Samples travel in a plastic tub under a powered lid, and dust must stay out. Design the seal between them.

- Tub opening: 390 x 308 mm, corner radius 35, in a flat rim. The opening's edge is rounded by 5 mm.
- Room on the rim, from the opening outward: 17 mm in front, 19 at the rear, 23 at the sides.
- Closed gap between rim and lid: 5.5 mm, set by separate stops.
- The latch that draws the lid home is weak: the seal may push back with 40 N at most.
- Only dust, no water under pressure.
- Opened many times a day; 200 seals a year.

Forty newtons over a seam of 1.4 m is very little, so the softness of the material decides. Solid rubber is out, and so is closed-cell foam, whose trapped air pushes back. Soft open-cell foam stops dust and presses with 3 kPa at most when squeezed by a third.

The section is 8 x 8 mm. In the 5.5 mm gap it is squeezed by 31 percent, which leaves 2.5 mm to follow an uneven rim. Its area is 1,392 x 8 = 11,100 mm², so it pushes back with 33 N.

The ring starts 5 mm outside the opening, where the rounded edge ends and the rim is flat. It measures 400 x 318 mm inside and 416 x 334 outside, and stays within the room on every side.

A steel-rule die cuts it in one piece, without a joint for dust to pass. The die is cheap enough for 200 a year. The foam is bought with a self-adhesive back, which holds the ring on the tub's rim; loose, it would shift or lift with the lid.

The part in OpenSCAD (millimetres):

```openscad
// Gasket.

$fn = 192;

BAY_X = 195;
BAY_Y = [-240, 68];
BAY_R = 35;
GASKET_T = 8;  // dust seal of open-cell polyether foam, 3 kPa at most when squeezed to 5.5: 33 N in all
GASKET_W = 8;
GASKET_OFF = 5;
BAY_L = BAY_Y[1] - BAY_Y[0];

module bay(grow) {
    offset(r = BAY_R + grow)
        square([2 * (BAY_X - BAY_R), BAY_L - 2 * BAY_R], center = true);
}

linear_extrude(height = GASKET_T)
    difference() {
        bay(GASKET_OFF + GASKET_W);
        bay(GASKET_OFF);
    }
```
